Soldered to a switch's host board in dry rack air, this sleeve guides an SFP transceiver to its connector, latches it against a 90 N pull, pushes the latched module outward with 11.5 to 22 N and earths the panel opening; we need 1,000,000 a year. From the board's top face at the middle of the mouth, where the module's shoulder stops, the module (13.55 wide, 8.55 high) reaches 47.5 mm back, its triangular post (2.65 wide, 2.6 long, 0.65 high) starts 2.5 back, and the panel opening (15.25 wide, from 0.4 below to 10 above) ends 3.5 back. Solder holes lie at x −7.125, 11.5, 21.5, 31.5 and 41.5 back; at x 7.125, 16.5, 26.5, 36.5 and 46.5 back; on both rows at 34.3, 39 and 44; and at (1.45, 11.5), (−1.45, 31.5), (3.95, 31.5), (0, 48.7) and (±4.8, 48.7). The board is 1.5 thick and starts behind the tips of the sleeve's floor fingers, which reach 6.3 back.

Between a 14 mm bore and the panel opening there is 0.625 mm a side, so the wall has to be its own spring. I fold the whole sleeve from one blank of 0.25 mm 304 strip, 3/4 hard and nickel plated, in a progressive die that a million a year pays for.

Nine fingers cut from the mouth's four sides press on the panel. The latch is a 5 mm wide tongue in the floor with a triangular window; in a pull, with the kick-out springs' 15 N added, the metal beside the window carries (90 + 15) / (1.39 x 0.25) = 300 MPa, against a yield of 930.

Each kick-out arm stands on a slotted leaf of the side wall, 3 wide and 5.5 long, because an arm on a stiff wall would yield within 0.15 mm. The pair should give about 15 N, to be tested.

Flaps and ears hook over lanced tabs, which saves welding. The flaps start 10.4 back, since a lapped wall would leave the fingers only 0.075 mm in the opening.

CAD program (build123d, mm):

```python
"""Cage. The origin is the middle of the mouth, on the floor's underside, 0.25 above the board's top face; y runs rearward, z up."""

from math import radians, sin, sqrt
from build123d import *

T = 0.25
BORE_W, BORE_H, LENGTH = 14, 8.95, 48.8  # takes an SFP module, INF-8074
FOLD_R = 0.25  # inside the long folds, across the strip's grain: one thickness
CROSS_R = 0.5  # inside the bends that lie along the grain: two thicknesses
SLOT = 0.3  # narrowest punch, at fingers, springs and corner reliefs
CORNER_R, PLAY = 0.15, 0.05  # punched corners; room between overlapping walls
WALL_END = 48.4
REAR_W = 13.8
VENT_D, VENT_FIRST, VENT_PITCH, VENT_ROW, VENTS = 1.6, 9.1, 10, 3.8, 4
FOLD, REAR_FOLD = [(90, FOLD_R, 0)], [(90, CROSS_R, 0)]
ROOF_FINGER = [(30, CROSS_R, 0.3), (-23, CROSS_R, 4.5)]
WALL_FINGER = [(34, CROSS_R, 0.3), (-27, CROSS_R, 4.4)]
FLOOR_FINGER = [(23, CROSS_R, 1.9), (-23, CROSS_R, 2.95)]  # hangs in front of the board's edge
FINGER_W, FINGER_ROOT, FINGER_SLOT = 1, 1.05, (0.8, 6.9)
ROOF_FINGER_PITCH, WALL_FINGER_PITCH, FLOOR_FINGER_X = 4.75, 4, 5.05
LATCH, LATCH_W, LATCH_SLOT = [(3, CROSS_R, 8.4), (-45, CROSS_R, 0.8)], 5, 0.5
LATCH_ROOT, LATCH_SLOT_END = 9.6, 9.9
WINDOW_W, WINDOW_Y = 3.8, (2.35, 6.15)  # holding edge (INF-8074) and apex
KICKER_W, KICKER_SLOT_START = 3, 41.8
KICKER_Z, KICKER_ROOT = 6.7, 47.35
KICKER, KICKER_TIP_R = [(90, CROSS_R, 0.3), (30, CROSS_R, 2.6)], 0.5  # the arm inside the sleeve
TAIL_W, TAIL_TIP_R, LONG_TAIL, SHORT_TAIL = 0.6, 0.25, 3.15, 1.55  # lengths below the board's face
STANDOFF, SHOULDER_W, RELIEF_W, RELIEF_Z = 0.25, 2, 0.5, 0.7
TAIL_PITCH, LONG_TAILS, RIGHT_TAIL_FIRST, SHORT_TAIL_Y = 10, 4, 16.5, (34.3, 39, 44)
LEFT_TAIL_FIRST = 11.5  # the left wall's tails
KNEE_ANGLE, KNEE_LEG = 45, 0.35  # the floor's fold runs through two left tails; a knee sets them upright
REAR_TAIL_PITCH = 4.8  # three short tails under the rear wall
FLOOR_TAILS = [(1.45, 11.5), (-1.45, 31.5), (3.95, 31.5)]
FLOOR_END, WING_X = 30.6, 5  # the floor stops short of the connector; a wing carries the last flap
FLAPS, FLAP_TOP, FLAP_R = [(10.4, 15.3), (17.7, 25.3), (28, 33.8)], 3, 0.3
SEAM_ROOM = 0.2  # beside the flaps
FLAP_WINDOW_W, FLAP_WINDOW_Z = 2, (1, 2)
EAR_Z, EAR_H, EAR_TIP, EAR_CHAMFER = 2.25, 4, 45.6, 0.8  # the left ear is like the right one
EAR_WINDOW_Y, EAR_WINDOW_H = 47, 1.7
CATCH_L, CATCH_H, SEAM_CATCH_W, EAR_CATCH_W = 0.75, T + PLAY, 1.6, 1.3
DOVETAIL_X, DOVETAIL_W, DOVETAIL_L, DOVETAIL_ANGLE, DOVETAIL_ROOM = 4.9, 2.5, 1, 55, 0.02  # keys the ledge, the floor's part right of the latch, to the floor behind


def k_factor(radius):
    return 0.38 if radius <= T else 0.43 if radius <= 3 * T else 0.5


def allowance(angle, radius):
    return radians(abs(angle)) * (radius + k_factor(radius) * T)


def developed(strip):
    """Length of a bent strip in the flat."""
    return sum(allowance(angle, r) + straight for angle, r, straight in strip)


X, Y, Z = Vector(1, 0, 0), Vector(0, 1, 0), Vector(0, 0, 1)
HALF, HEIGHT = BORE_W / 2, BORE_H + 2 * T
WALL_X, LAP_X, ROOF_Z = HALF + T / 2, HALF + 1.5 * T + PLAY, HEIGHT - T / 2  # middle planes; flaps and ears lap the walls
SIDE, LAP_SIDE = HALF - FOLD_R, HALF + T + PLAY - FOLD_R  # where flat metal ends at a fold
LOW, TOP = T + FOLD_R, HEIGHT - T - FOLD_R
ROOF_END, REAR_TOP, EAR_END = LENGTH - T - CROSS_R, HEIGHT - T - CROSS_R, LENGTH - T - FOLD_R
LEDGE_X, LEDGE_END = LATCH_W / 2 + LATCH_SLOT, LATCH_SLOT_END - DOVETAIL_ROOM
REAR_FOLD_W = 2 * (SIDE - SLOT)
EAR_LOW, EAR_TOP = EAR_Z - EAR_H / 2, EAR_Z + EAR_H / 2
EAR_STRAPS = [(EAR_LOW, EAR_Z - EAR_WINDOW_H / 2), (EAR_Z + EAR_WINDOW_H / 2, EAR_TOP)]
SEAM_CATCH_Z, EAR_CATCH_Y = FLAP_WINDOW_Z[1] - PLAY - CATCH_L, EAR_WINDOW_Y + PLAY + CATCH_L  # roots
CATCH_CUT = CATCH_L + CATCH_H * (sqrt(2) - 1)  # in the flat, before its step of 45 degrees
ROOF_FINGERS = (-ROOF_FINGER_PITCH, 0, ROOF_FINGER_PITCH)
WALL_FINGERS = ((HEIGHT - WALL_FINGER_PITCH) / 2, (HEIGHT + WALL_FINGER_PITCH) / 2)
LONG_Z, SHORT_Z = -STANDOFF - LONG_TAIL, -STANDOFF - SHORT_TAIL
RIGHT_TAILS = [RIGHT_TAIL_FIRST + i * TAIL_PITCH for i in range(LONG_TAILS)]
LEFT_TAILS = [LEFT_TAIL_FIRST + i * TAIL_PITCH for i in range(LONG_TAILS)]
OPENING = SHOULDER_W / 2 + RELIEF_W  # half width of the cut round a long tail
KNEE_TAILS = LEFT_TAILS[:2]
FLOOR_FOLDS = [(0, LEFT_TAILS[0] - OPENING), *[(y + OPENING, y + TAIL_PITCH - OPENING) for y in KNEE_TAILS]]
KNEE = [(KNEE_ANGLE, FOLD_R, KNEE_LEG), (-90, FOLD_R, KNEE_LEG)]
KNEE_ROOT, KNEE_H = LOW + developed(KNEE[:1]), (4 * FOLD_R + 2 * T + 2 * KNEE_LEG) * sin(radians(KNEE_ANGLE))
KNEE_TAIL = [*KNEE, (KNEE_ANGLE, FOLD_R, KNEE_ROOT - KNEE_H - LONG_Z)]
FLOOR_TAIL = [(90, CROSS_R, -LONG_Z - CROSS_R)]
FLOOR_TAIL_ROOTS = [(x, y - CROSS_R - T / 2) for x, y in FLOOR_TAILS]
FINGERS = [*[(Plane((x, FINGER_ROOT, ROOF_Z), Y, Z), ROOF_FINGER) for x in ROOF_FINGERS],
           *[(Plane((side * WALL_X, FINGER_ROOT, z), Y, side * X), WALL_FINGER) for side in (1, -1) for z in WALL_FINGERS],
           *[(Plane((side * FLOOR_FINGER_X, FINGER_ROOT, T / 2), Y, -Z), FLOOR_FINGER) for side in (1, -1)]]
KICKER_ROOTS = [Plane((side * WALL_X, KICKER_ROOT, KICKER_Z), Y, -side * X) for side in (1, -1)]
TONGUE_ROOT = Plane((0, LATCH_ROOT, T / 2), -Y, Z)
CATCHES = [*[(Plane((WALL_X, (y0 + y1) / 2, SEAM_CATCH_Z), Z, X), SEAM_CATCH_W) for y0, y1 in FLAPS],
           *[(Plane((side * WALL_X, EAR_CATCH_Y, EAR_Z), -Y, side * X), EAR_CATCH_W) for side in (1, -1)]]


def patch(u0, u1, v0, v1, r=0, mode=Mode.ADD):
    """A rectangle between two places on each axis of the sketch, with corners of radius r."""
    with Locations(((u0 + u1) / 2, (v0 + v1) / 2)):
        if r:
            RectangleRounded(abs(u1 - u0), abs(v1 - v0), r, mode=mode)
        else:
            Rectangle(abs(u1 - u0), abs(v1 - v0), mode=mode)


def slot(start, end, width):
    """Cuts a round-ended slot along an axis of the sketch, from tip to tip."""
    start, end = Vector(start), Vector(end)
    with Locations((start + end) / 2):
        SlotOverall((end - start).length, width, rotation=90 if start.X == end.X else 0, mode=Mode.SUBTRACT)


def tail(place, tip):
    """Adds a solder tail to a wall's lower edge."""
    patch(place - TAIL_W / 2, place + TAIL_W / 2, tip, RELIEF_Z, TAIL_TIP_R)


def finger_slots(places, upright):
    """Cuts the two slots beside each finger."""
    for place in places:
        for edge in (-1, 1):
            across = place + edge * (FINGER_W + SLOT) / 2
            slot(*[(across, y) if upright else (y, across) for y in FINGER_SLOT], SLOT)


def roof_face():
    """The roof, in x and y."""
    with BuildSketch() as roof:
        patch(-SIDE, SIDE, 0, ROOF_END)
        for x in (SLOT / 2 - SIDE, SIDE - SLOT / 2):  # corner reliefs
            slot((x, ROOF_END - SLOT), (x, LENGTH), SLOT)
        for row in (-1, 0, 1):
            with Locations(*[(row * VENT_ROW, VENT_FIRST + (i + abs(row) / 2) * VENT_PITCH) for i in range(VENTS)]):
                Circle(VENT_D / 2, mode=Mode.SUBTRACT)
        finger_slots(ROOF_FINGERS, upright=True)
    return roof.sketch


def wall_face(side):
    """The right (1) or left (-1) wall with its tails, in y and z."""
    with BuildSketch() as wall:
        patch(0, WALL_END, 0, TOP)
        if side > 0:  # the ledge folds from here, and the floor's flaps pass under a notch
            patch(0, LEDGE_END, 0, LOW, mode=Mode.SUBTRACT)
            patch(LEDGE_END, FLAPS[-1][1] + SEAM_ROOM, 0, RELIEF_Z, mode=Mode.SUBTRACT)
        else:  # the floor folds from here
            patch(0, FLOOR_FOLDS[-1][1], 0, LOW, mode=Mode.SUBTRACT)
            for y in KNEE_TAILS:
                for edge in (-1, 1):
                    patch(y + edge * SHOULDER_W / 2, y + edge * OPENING, 0, KNEE_ROOT + SLOT, CORNER_R, Mode.SUBTRACT)
                patch(y - OPENING, y + OPENING, 0, KNEE_ROOT, mode=Mode.SUBTRACT)
        for y in RIGHT_TAILS if side > 0 else LEFT_TAILS[2:]:
            patch(y - OPENING, y + OPENING, 0, RELIEF_Z, mode=Mode.SUBTRACT)
            patch(y - SHOULDER_W / 2, y + SHOULDER_W / 2, -STANDOFF, RELIEF_Z)
            tail(y, LONG_Z)
        for y in SHORT_TAIL_Y:
            tail(y, SHORT_Z)
        fillet([v for v in wall.vertices() if v.X > 0 and round(v.Y, 3) in (-STANDOFF, 0, RELIEF_Z)], CORNER_R)
        finger_slots(WALL_FINGERS, upright=False)
        patch(KICKER_ROOT, WALL_END, KICKER_Z - KICKER_W / 2, KICKER_Z + KICKER_W / 2, mode=Mode.SUBTRACT)
        for edge in (-1, 1):
            z = KICKER_Z + edge * (KICKER_W + SLOT) / 2
            slot((KICKER_SLOT_START, z), (LENGTH, z), SLOT)
    return wall.sketch


def dovetail():
    """The floor's key into the ledge, on a strip of the floor's edge, in x and y."""
    with BuildSketch() as key:
        patch(LEDGE_X, SIDE, LATCH_SLOT_END, LATCH_SLOT_END + SLOT)
        with Locations((DOVETAIL_X, LATCH_SLOT_END)):
            Trapezoid(DOVETAIL_W, DOVETAIL_L, DOVETAIL_ANGLE, align=(Align.CENTER, Align.MAX))
        fillet(key.vertices().sort_by(Axis.X)[2:-2], CORNER_R)
    return key.sketch


def floor_face():
    """The floor, in x and y."""
    with BuildSketch() as floor:
        patch(-SIDE, SIDE, 0, FLOOR_END)
        patch(WING_X, SIDE, *FLAPS[-1])
        fillet(floor.vertices().group_by(Axis.Y)[-1].sort_by(Axis.X)[0], FLAP_R)
        for y0, y1 in FLAPS:  # each flap's root
            patch(SIDE, LAP_SIDE, y0, y1)
        half, shoulder = TAIL_W / 2 + RELIEF_W, KNEE_LEG + RELIEF_W - SIDE
        for y in LEFT_TAILS[:3]:  # the left wall's tails are cut out of the floor
            patch(-BORE_W, shoulder, y - OPENING, y + OPENING, FLAP_R, Mode.SUBTRACT)
        for y in KNEE_TAILS:
            patch(-BORE_W, shoulder + developed(KNEE_TAIL[2:]), y - half, y + half, FLAP_R, Mode.SUBTRACT)
        for x, y in FLOOR_TAIL_ROOTS:
            patch(x - half, x + half, y - SLOT, y + developed(FLOOR_TAIL) + RELIEF_W, CORNER_R, Mode.SUBTRACT)
            patch(x - TAIL_W / 2, x + TAIL_W / 2, y - RELIEF_W - SLOT, y)
        patch(-LATCH_W / 2, LATCH_W / 2, 0, LATCH_ROOT, mode=Mode.SUBTRACT)
        x = -(LATCH_W + LATCH_SLOT) / 2
        slot((x, -LATCH_SLOT), (x, LATCH_SLOT_END), LATCH_SLOT)
        patch(LATCH_W / 2, BORE_W, -LATCH_SLOT, LATCH_SLOT_END, LATCH_SLOT / 2, Mode.SUBTRACT)  # room for the ledge
        add(dovetail())
        finger_slots([-FLOOR_FINGER_X], upright=True)
    return floor.sketch


def ledge_face():
    """The floor to the right of the latch, in x and y."""
    with BuildSketch() as ledge:
        patch(LEDGE_X, SIDE, 0, LEDGE_END)
        fillet(ledge.vertices().group_by(Axis.X)[0], CORNER_R)
        add(offset(dovetail(), DOVETAIL_ROOM, mode=Mode.PRIVATE), mode=Mode.SUBTRACT)
        finger_slots([FLOOR_FINGER_X], upright=True)
    return ledge.sketch


def flaps_face():
    """The three seam flaps, in y and z."""
    with BuildSketch() as flaps:
        for y0, y1 in FLAPS:
            patch(y0, y1, LOW, FLAP_TOP)
            patch((y0 + y1 - FLAP_WINDOW_W) / 2, (y0 + y1 + FLAP_WINDOW_W) / 2, *FLAP_WINDOW_Z, CORNER_R, Mode.SUBTRACT)
        fillet(flaps.vertices().group_by(Axis.Y)[-1], FLAP_R)
    return flaps.sketch


def rear_face():
    """The rear wall with its tails, in x and z."""
    with BuildSketch() as rear:
        patch(-REAR_FOLD_W / 2, REAR_FOLD_W / 2, EAR_LOW, REAR_TOP)
        patch(-REAR_W / 2, REAR_W / 2, EAR_LOW, REAR_TOP - SLOT, CORNER_R)
        patch(-LAP_SIDE, LAP_SIDE, EAR_LOW, EAR_TOP)
        for side in (1, -1):  # the ear's window runs through its fold
            patch(side * SIDE, side * BORE_W, EAR_STRAPS[0][1], EAR_STRAPS[1][0], CORNER_R, Mode.SUBTRACT)
        for x in (-REAR_TAIL_PITCH, 0, REAR_TAIL_PITCH):
            tail(x, SHORT_Z)
    return rear.sketch


def ear_face():
    """A rear ear, in y and z."""
    with BuildSketch() as ear:
        patch(EAR_TIP, EAR_END, EAR_LOW, EAR_TOP)
        chamfer(ear.vertices().group_by(Axis.X)[0].sort_by(Axis.Y)[-1], EAR_CHAMFER)
        fillet(ear.vertices().filter_by_position(Axis.X, 0, EAR_WINDOW_Y), CORNER_R)
        patch(EAR_WINDOW_Y, LENGTH, EAR_STRAPS[0][1], EAR_STRAPS[1][0], CORNER_R, Mode.SUBTRACT)
    return ear.sketch


def window_face():
    """The latch window; x runs along the tongue from the end of its root bend."""
    with BuildSketch() as window:
        base, apex = (LATCH_ROOT - allowance(*LATCH[0][:2]) - y for y in WINDOW_Y)
        Polygon((apex, 0), (base, -WINDOW_W / 2), (base, WINDOW_W / 2), align=None)
        fillet(window.vertices(), CORNER_R)
    return window.sketch


def bent(strip, width, tip_r=0):
    """A strip that leaves the origin along x and bends toward +z."""
    with BuildPart() as part:
        with BuildSketch(Plane.XZ):
            with BuildLine():
                at, way = Vector(), X
                for angle, r, straight in strip:
                    arc = JernArc(at, way, r + T / 2, angle)
                    at, way = arc @ 1, arc % 1
                    if straight:
                        at = Line(at, at + way * straight) @ 1
            trace(line_width=T)
        extrude(amount=width / 2, both=True)
        if tip_r:
            tip = part.faces().sort_by_distance((at.X, 0, at.Y))[0]
            fillet(tip.edges().sort_by(SortBy.LENGTH)[:2], tip_r)
    return part.part


def past_bend(root, strip):
    """The middle plane of a strip just past its first bend."""
    angle, r, _ = strip[0]
    return Plane(root.location * Pos(Z=r + T / 2) * Rot(Y=-angle) * Pos(Z=-r - T / 2))


def tongue():
    """The latch, rising from its root to a crest, with a lip that leads the module's post in."""
    with BuildPart() as latch:
        add(bent(LATCH, LATCH_W, CORNER_R))
        with BuildSketch(past_bend(Plane.XY, LATCH)):
            add(window_face())
        extrude(amount=T, both=True, mode=Mode.SUBTRACT)
    return latch.part


def catch(width):
    """A lanced tab that steps out into the plane of its flap or ear."""
    with BuildPart() as tab:
        with BuildSketch(Plane.XZ):
            with BuildLine():
                FilletPolyline((-T, 0), (0, 0), (CATCH_H, CATCH_H), (CATCH_L, CATCH_H), radius=T)
            trace(line_width=T)
        extrude(amount=width / 2, both=True)
    return tab.part


from_root = (Align.MIN, Align.CENTER, Align.CENTER)
with BuildPart() as cage:
    # flat walls
    for face, plane in ((roof_face(), Plane.XY.offset(ROOF_Z)),
                        (floor_face(), Plane.XY.offset(T / 2)), (ledge_face(), Plane.XY.offset(T / 2)),
                        (wall_face(1), Plane.YZ.offset(WALL_X)), (wall_face(-1), Plane.YZ.offset(-WALL_X)),
                        (flaps_face(), Plane.YZ.offset(LAP_X)), (rear_face(), Plane.XZ.offset(T / 2 - LENGTH)),
                        (ear_face(), Plane.YZ.offset(LAP_X)), (ear_face(), Plane.YZ.offset(-LAP_X))):
        with BuildSketch(plane):
            add(face)
        extrude(amount=T / 2, both=True)
    # folds between them
    with Locations(*[Plane((side * SIDE, WALL_END / 2, ROOF_Z), side * X, -Z) for side in (1, -1)]):
        add(bent(FOLD, WALL_END))
    with Locations(Plane((0, ROOF_END, ROOF_Z), Y, -Z)):
        add(bent(REAR_FOLD, REAR_FOLD_W))
    for z0, z1 in EAR_STRAPS:
        with Locations(*[Plane((side * LAP_SIDE, LENGTH - T / 2, (z0 + z1) / 2), side * X, -Y) for side in (1, -1)]):
            add(bent(FOLD, z1 - z0))
    for x, way, spans in ((-SIDE, -X, FLOOR_FOLDS), (SIDE, X, [(0, LEDGE_END)]), (LAP_SIDE, X, FLAPS)):
        for y0, y1 in spans:
            with Locations(Plane((x, (y0 + y1) / 2, T / 2), way, Z)):
                add(bent(FOLD, y1 - y0))
    # fingers, sheared free at their tips; latch; kick-out springs
    for root, strip in FINGERS:
        with Locations(root):
            Box(developed(strip), FINGER_W + SLOT, T, align=from_root, mode=Mode.SUBTRACT)
            add(bent(strip, FINGER_W))
    with Locations(TONGUE_ROOT):
        add(tongue())
    with Locations(*KICKER_ROOTS):
        add(bent(KICKER, KICKER_W, KICKER_TIP_R))
    # bent tails
    with Locations(*[Plane((x, y, T / 2), Y, -Z) for x, y in FLOOR_TAIL_ROOTS]):
        add(bent(FLOOR_TAIL, TAIL_W, TAIL_TIP_R))
    with Locations(*[Plane((-WALL_X, y, KNEE_ROOT), -Z, -X) for y in KNEE_TAILS]):
        add(bent(KNEE, SHOULDER_W, CORNER_R))
        add(bent(KNEE_TAIL, TAIL_W, TAIL_TIP_R))
    # lanced catches, whose ends stand in the windows of flaps and ears
    for root, width in CATCHES:
        with Locations(root):
            Box(CATCH_CUT, width, T, align=from_root, mode=Mode.SUBTRACT)
            add(catch(width))

result = cage.part
```
